Wanted: the lamination for a six-pole servo motor's stator, a stack 135 mm long.

- Rotor: 78.8 mm across, running gap 0.6 mm, 0.30 T in the gap, poles 50° wide. The field alternates at 100 Hz.
- Winding: 36 coil sides, each 28 wires of 1.12 mm, with a 0.25 mm liner and a 0.35 mm closing cap. Slots centre on 5° and every 10° after.
- Housing: aluminium bore of 120 mm, which must grip the stack by 0.1 mm; keyway 6 mm wide at 270°, open to radius 62.4 mm.
- The sheets must line up and be joined into one stack before winding.
- Quantity: 540,000 a year, 270 to a motor.

At half a million a year the sheet comes from a progressive die, in 0.5 mm M400-50A. The thin sheet keeps eddy losses low at 100 Hz.

The bore is 80 mm and the outside 120.1 mm. Each slot runs from radius 41 to 54 mm and widens from 3.7 to 6 mm, which keeps the tooth at about 3.4 mm all the way. One tooth gathers the flux of a 7 mm pitch, so it works at 0.30 × 7/3.4 = 0.6 T. The slot has some 62 mm² for 28 mm² of copper, liner and cap. Its mouth, 2.4 mm wide, lets the wire in.

Behind the slots 6 mm of steel carries half a pole's flux: 0.30 × 17.5/6 = 0.9 T. Four round notches in the rim align the stack and take the weld seams. They lie behind teeth, where there is steel to spare. A 5.8 mm key at 270° sets the angle.

The part in CadQuery (millimetres):

```python
"""Stator sheet."""

import math
import cadquery as cq

groove_r = 1
channel_w = 6
stator_d, stator_bore, stator_grip = 120, 80, 0.1
sheet_t = 0.5
slots = 36
slot_pitch = 360 / slots
slot_in, slot_out, slot_in_w, slot_out_w, slot_mouth, slot_corner = 41, 54, 3.7, 6, 2.4, 1
seam_angles, seam_d = (30, 150, 210, 330), 3
stator_key_w, stator_key_top = channel_w - 0.2, 61.6


def on_circle(diameter, angles):
    return [(diameter / 2 * math.cos(math.radians(a)), diameter / 2 * math.sin(math.radians(a))) for a in angles]


def slot_punch():
    """One slot along x, with its mouth to the bore."""
    near, far = slot_in_w / 2, slot_out_w / 2
    return (
        cq.Sketch()
        .polygon([(slot_in, -near), (slot_out, -far), (slot_out, far), (slot_in, near), (slot_in, -near)])
        .vertices(">X")
        .chamfer(slot_corner)
        .reset()
        .push([(stator_bore / 2, 0)])
        .rect(4, slot_mouth)
        .reset()
        .clean()
    )


def stator_blank():
    """The round outside, with the key that sets the stack's angle in the housing."""
    key = (
        cq.Workplane("XY")
        .center(0, stator_key_w - stator_key_top)
        .rect(stator_key_w, 2 * stator_key_w)
        .extrude(sheet_t)
        .edges("|Z")
        .fillet(groove_r)
    )
    return cq.Workplane("XY").circle((stator_d + stator_grip) / 2).extrude(sheet_t).union(key)


bore = cq.Workplane("XY").circle(stator_bore / 2).extrude(sheet_t)
punches = (
    cq.Workplane("XY")
    .polarArray(0, slot_pitch / 2, 360, slots)
    .placeSketch(slot_punch())
    .extrude(sheet_t)
)
# notches that align the stack and take its weld seams
notches = (
    cq.Workplane("XY")
    .pushPoints(on_circle(stator_d + 1, seam_angles))
    .circle(seam_d / 2)
    .extrude(sheet_t)
)

result = stator_blank().cut(bore).cut(punches).cut(notches)
```
